- Fixed plate of a tablet press. The pack's support lies on its inner face; pressed-out tablets leave at the outer face by their own weight.
- Datum: the plate's middle, y across, z up (mm). Pockets at y ±9.5 and ±28.5, z 0, ±25 and ±50. Tablets of 11 x 4 arrive on floors that fall at 41° and end 8.1 below each pocket's centre.
- Racks 6 wide and 6.5 high pass through at y ±47.5, their backs at z ±75.
- Rack holders on the outer face: M3 screws at y ±47.5, z ±52 and ±63. The lower +y corner has a foot instead, tapped M3 at (49, -63), (49, -52) and (19, -70).
- Support: M3 threads at (±37, -62.3) and (0, 62.5); 2.2 pegs at (-9.5, -69.5) and (-5.5, 62.5).
- 80 N outward at one pocket, shared above and below its row. Racks pull their holders inward, 81 N each.
- At most 80 g. 20 a year.

The plate is flat and full of openings, so I laser-cut it from 5 mm acrylic, 110 x 150. It weighs about 60 g; aluminium would be near 140 g and too heavy.

Each row gets one window, 72 x 14.5, rather than four holes. The sill starts 8.5 below the pockets' centres, 0.4 under the arriving floor, so there is no step to catch a tablet. It is bevelled at the same 41° after cutting.

That leaves bars 9.2 high inside and 4.9 outside. With 40 N at the middle of a 73.5 span, free at its ends, they see 28 MPa, against about 70 for acrylic.

The rack notches are open to the edge with 0.2 a side. The holders press on the outer face, so their blind 4 mm insert holes there carry little. The support's screws sink into counterbores, and the foot's three holes go through.

CAD program (FreeCAD, mm):

```python
"""Backing plate, drawn flat: x here is the brief's y, and y is its z. The outer face is at z = 0, the inner face at z = 5."""

import math
import FreeCAD as App
import Part
from FreeCAD import Vector

SHEET = 5
PLATE_W = 110
PLATE_H = 150
WINDOW_L = 72
WINDOW_H = 14.5
SILL_ANGLE = 41  # the sills fall outward, too steeply for a tablet to lie on
SILL_Z = -8.5  # at the inner face, from the window's middle
SILL_END_R = 8.25  # at the outer face
M3_CLEAR = 3.4
M3_COUNTERBORE = 6
M3_INSERT = 4
INSERT_DEPTH = 4.2  # blind holes in the plates
HEAD_DEPTH = 2.2  # ISO 7380 button heads lie under the faces of the plates
PEG_HOLE = 2.4
SEAT_PLAY = 0.2  # a side, on laser-cut and sintered seats
FACE_W = 6
RACK_H = 6.5
RACK_Y = 47.5
CLEAT_SCREWS = (12, 23)  # from the plate's edge
FOOT_SCREWS = [(1.5, 12), (1.5, 23), (-28.5, 5)]  # through the plate into the foot, from the rack and the plate's edge
ROWS = 5
COLUMNS = 4
ROW_PITCH = 25
COLUMN_PITCH = 19
SUPPORT_SCREWS = [(-37, -62.3), (37, -62.3), (0, 62.5)]
SUPPORT_PEGS = [(-COLUMN_PITCH / 2, -69.5), (-5.5, 62.5)]
LAST_COLUMN_Y = (COLUMNS - 1) / 2 * COLUMN_PITCH
CORNERS = [(side, level) for level in (-1, 1) for side in (-1, 1)]  # near lower, far lower, near upper, far upper
FOOT_CORNER = (1, -1)
PLAIN_CORNERS = [corner for corner in CORNERS if corner != FOOT_CORNER]
CLEAT_INSERTS = [(side * RACK_Y, level * (PLATE_H / 2 - z)) for side, level in PLAIN_CORNERS for z in CLEAT_SCREWS]
FOOT_HOLES = [(RACK_Y + y, z - PLATE_H / 2) for y, z in FOOT_SCREWS]
ROW_CENTRES = [(row - (ROWS - 1) / 2) * ROW_PITCH for row in range(ROWS)]


def notched_plate(play):
    """A main plate with an open notch for each rack."""
    plate = Part.makeBox(PLATE_W, PLATE_H, SHEET, Vector(-PLATE_W / 2, -PLATE_H / 2, 0))
    width = FACE_W + 2 * play
    height = 2 * (RACK_H + play)
    for side, level in CORNERS:
        corner = Vector(side * RACK_Y - width / 2, level * PLATE_H / 2 - height / 2, 0)
        plate = plate.cut(Part.makeBox(width, height, SHEET, corner))
    return plate


def window(y):
    r = WINDOW_H / 2
    x = WINDOW_L / 2 - r
    edges = [
        Part.LineSegment(Vector(-x, y - r, 0), Vector(x, y - r, 0)).toShape(),
        Part.Arc(Vector(x, y - r, 0), Vector(x + r, y, 0), Vector(x, y + r, 0)).toShape(),
        Part.LineSegment(Vector(x, y + r, 0), Vector(-x, y + r, 0)).toShape(),
        Part.Arc(Vector(-x, y + r, 0), Vector(-x - r, y, 0), Vector(-x, y - r, 0)).toShape(),
    ]
    return Part.Face(Part.Wire(edges)).extrude(Vector(0, 0, SHEET))


def sill_line():
    """The middle line of a sill's bevel, from its window's middle."""
    return SILL_Z - SHEET * math.tan(math.radians(SILL_ANGLE)) + SILL_END_R


def sill(y):
    """A slot that narrows towards the inner face, with half a cone at each end."""
    inner_r = SILL_END_R - SHEET * math.tan(math.radians(SILL_ANGLE))
    x = LAST_COLUMN_Y
    profile = Part.makePolygon([
        Vector(-x, y - SILL_END_R, 0),
        Vector(-x, y + SILL_END_R, 0),
        Vector(-x, y + inner_r, SHEET),
        Vector(-x, y - inner_r, SHEET),
        Vector(-x, y - SILL_END_R, 0),
    ])
    middle = Part.Face(profile).extrude(Vector(2 * x, 0, 0))
    ends = []
    for side in (-1, 1):
        centre = Vector(side * x, y, 0)
        end = Part.makeCone(SILL_END_R, inner_r, SHEET, centre, Vector(0, 0, 1), 180)
        ends.append(end.rotated(centre, Vector(0, 0, 1), -side * 90))
    return middle.multiFuse(ends).removeSplitter()


def hole(spot, diameter, depth=SHEET):
    return Part.makeCylinder(diameter / 2, depth, Vector(spot[0], spot[1], 0))


plate = notched_plate(SEAT_PLAY)
for y in ROW_CENTRES:
    plate = plate.cut(window(y))
for y in ROW_CENTRES:
    plate = plate.cut(sill(y + sill_line()))
for spot in CLEAT_INSERTS:
    plate = plate.cut(hole(spot, M3_INSERT, INSERT_DEPTH))
for spot in SUPPORT_SCREWS:
    plate = plate.cut(hole(spot, M3_COUNTERBORE, HEAD_DEPTH))
    plate = plate.cut(hole(spot, M3_CLEAR))
for spot in FOOT_HOLES:
    plate = plate.cut(hole(spot, M3_CLEAR))
for spot in SUPPORT_PEGS:
    plate = plate.cut(hole(spot, PEG_HOLE))

result = plate.removeSplitter()
Part.show(result)
```
